A belt-driven shaft must carry one bearing of a shaking platform round a circle of 1 mm radius, at up to 1,400 rpm. Two idler shafts share the platform, so its throw must match theirs closely.

Heights run from the underside of the plate that holds the shaft. Two bearings with 8 mm bores sit in that plate; their outer faces are at -1.1 and 12.6 mm. The platform's bearing, also 8 mm, spans 22.9 to 27.9 mm. Outside the lowest and the highest bearing goes a stack of wave washer, shim and E-clip, 1.3 mm in all; the clip is DIN 6799 size 6.

A pulley with an 8 mm bore occupies -17.5 to -2.5 mm, its M4 set screw at -6. A counterweight with a 14 mm bore occupies 13.5 to 21.5 mm, its M4 set screw at 17.5; it must sit opposite the throw and goes on from above. The platform pulls sideways with up to 18 N and may press down with 150 N. We build 1,000 a year.

Equal throws matter more than strength here. The shaft is turned from 42CrMo4 about two axes 1 mm apart, and journal and pin are ground to 7.988 mm so that the bearings slide on. Centre holes 1 mm apart would run into each other, so for the pin the journal is held in a collet bored 1 mm off centre, the same one for all three shafts. At the upper plate bearing the sideways load bends it with 18 x 15.3 = 275 N mm, only 5.5 MPa in an 8 mm section.

Between the bearings stands a cheek of 13.97 mm for the counterweight. The pin's 10 mm shoulder reaches 6 mm from the main axis and the cheek nearly 7, so the counterweight passes over pin and shoulder from above.

Shoulders of 10 mm locate the inner rings and carry the downward press, and 6 mm grooves take the clips. The lower end is 7.97 mm for the pulley. Both set screws press on flats milled 0.7 mm deep on the side of the throw, which puts the counterweight opposite the pin without measuring. The surface is blackened.

CAD program (CadQuery, mm):

```python
"""Drive eccentric. Heights are above the bench: the underside of the plate that holds the shaft is at z = 28."""

import cadquery as cq

THROW = 1
CHASSIS_Z = 28
CHASSIS_T = 12
PLATFORM_Z = 52
PLATFORM_T = 4
BEARING_W = 5
FLANGE_T = 1.1
JOURNAL_D = 7.988
FLOAT_D, O_RING, O_RING_GROOVE_W = 7.7, (5.5, 1.5), 2  # the idlers' pins ride in O-rings, which take up heat and unequal throws
SPOT_DEPTH = 0.5
SHOULDER_D, CHEEK_D, CHEEK_Z, SPIGOT_D, FLAT = 10, 13.97, (41.5, 50), 7.97, 0.7
GROOVE_D, GROOVE_W, E_CLIP_T, SHAFT_END = 6, 0.8, 0.7, 2.5  # DIN 6799
WAVE_H = 0.4
SHIM_T = 0.2
WEIGHT_T = 8
WEIGHT_Z = 41.5
PULLEY_Z = 10.5
PULLEY_W = 8
BIG_PULLEY = (40, 19, 15, 8, 4)  # rim, hub, height, bore, set screw
CHASSIS_TOP, PLATFORM_TOP = CHASSIS_Z + CHASSIS_T, PLATFORM_Z + PLATFORM_T
LOWER_FACE, UPPER_FACE, CLIP_STACK = CHASSIS_Z - FLANGE_T, PLATFORM_Z - FLANGE_T + BEARING_W, WAVE_H + SHIM_T + E_CLIP_T
LOWER_GROOVE, UPPER_GROOVE = LOWER_FACE - CLIP_STACK, UPPER_FACE + CLIP_STACK - GROOVE_W


def turned(outline):
    """A round piece from its (diameter, z) corners."""
    return cq.Workplane("XZ").polyline([(d / 2, z) for d, z in outline]).close().revolve(360, (0, 0, 0), (0, 1, 0))


def ring(d, bore, z0, z1):
    return turned([(bore, z0), (d, z0), (d, z1), (bore, z1)])


def journal_outline(driven):
    """(diameter, z) from the lower end up to the cheek."""
    seat = CHASSIS_TOP - SPOT_DEPTH + FLANGE_T
    end = PULLEY_Z if driven else LOWER_FACE - SHAFT_END
    return [(SPIGOT_D - 0.8, end), (SPIGOT_D, end + 0.4), (SPIGOT_D, LOWER_GROOVE), (JOURNAL_D, LOWER_GROOVE + GROOVE_W), (JOURNAL_D, seat),
            (SHOULDER_D, seat), (SHOULDER_D, CHEEK_Z[0]), (CHEEK_D, CHEEK_Z[0]), (CHEEK_D, CHEEK_Z[1])]


def crank_pin_outline(driven):
    """(diameter, z) from the upper end down to the cheek."""
    d, seat, end = JOURNAL_D if driven else FLOAT_D, PLATFORM_Z - FLANGE_T, PLATFORM_TOP + SHAFT_END
    return [(d - 0.8, end), (d, end - 0.7), (d, seat), (SHOULDER_D, seat), (SHOULDER_D, CHEEK_Z[1])]


def grooved(outline, groove):
    """A solid shaft with its clip groove."""
    shaft = turned([(0, outline[0][1]), *outline, (0, outline[-1][1])])
    return shaft.cut(ring(SHOULDER_D, GROOVE_D, groove, groove + GROOVE_W))


O_RING_Z = UPPER_FACE - BEARING_W / 2
SET_SCREW_Z = {"weight": WEIGHT_Z + WEIGHT_T / 2, "big": PULLEY_Z + (PULLEY_W + BIG_PULLEY[2]) / 2}
FLATS, FLAT_W = [(CHEEK_D / 2 - FLAT, SET_SCREW_Z["weight"]), (SPIGOT_D / 2 - FLAT, SET_SCREW_Z["big"])], 5
driven = True

journal = grooved(journal_outline(driven), LOWER_GROOVE)
crank_pin = grooved(crank_pin_outline(driven), UPPER_GROOVE)
if driven:
    for x, z in FLATS:
        journal = journal.cut(cq.Workplane("XY").box(2, CHEEK_D, FLAT_W, centered=(False, True, True)).translate((x, 0, z)))
else:
    crank_pin = crank_pin.cut(ring(SHOULDER_D, O_RING[0], O_RING_Z - O_RING_GROOVE_W / 2, O_RING_Z + O_RING_GROOVE_W / 2))

result = journal.union(crank_pin.translate((THROW, 0, 0)))
```
